A red ring marks each shoulder and hip of a white toy dog, four to a dog and 80,000 a year. It goes into a round groove in the body, 5 mm deep from the face of the pad that the leg turns on. The groove's inner wall is 28.8 mm across and its outer wall 34.6 mm. The ring should stand out enough to be seen and felt, but the leg sweeps over it, with its inner side 1.4 mm or more above the pad's face. It carries no load except a child's fingers.

Paint would wear at a joint that is turned all the time, so the colour comes as a separate moulding in red ABS, bonded into the groove.

The bore is 29 mm and the outside 34.4 mm, which leaves 0.1 mm to each wall of the groove. The ring is 5.7 mm high. It therefore stands 0.7 mm proud of the pad, half of what the leg leaves free, and the leg never rubs on it.

The outer top edge is rounded by 1.5 mm and the inner one by 0.8 mm, so the ring looks like a soft bead and gives a fingernail nothing to lift. Both walls narrow slightly toward the top. That frees the ring from a plain mould, and as it has no mark for left or right, one shape fits all four places.

CAD program (build123d, mm):

```python
"""Shoulder ring. It stands on z = 0, the floor of its groove, 5 mm below the pad's face."""

import math
from build123d import *

RIB_DRAFT = 0.75
PLAY = 0.1
PAD_D = 28.8
RING_OD, RING_SEAT, RING_PROUD = 34.4, 5, 0.7


def lean(height):
    return abs(height) * math.tan(math.radians(RIB_DRAFT))


def turned(*corners):
    """The solid turned about z from corners (r, z) or (r, z, radius of that corner)."""
    with BuildPart() as solid:
        with BuildSketch(Plane.XZ) as profile:
            Polygon(*[c[:2] for c in corners], align=None)
            for r, z, radius in (c for c in corners if len(c) == 3):
                fillet(profile.vertices().sort_by_distance((r, z))[0], radius)
        revolve(axis=Axis.Z)
    return solid.part


inner, outer, top = PAD_D / 2 + PLAY, RING_OD / 2, RING_SEAT + RING_PROUD
with BuildPart() as ring:
    add(turned((inner, 0), (outer, 0), (outer - 2 * lean(top), top, 1.5), (inner + 2 * lean(top), top, 0.8)))

result = ring.part
```
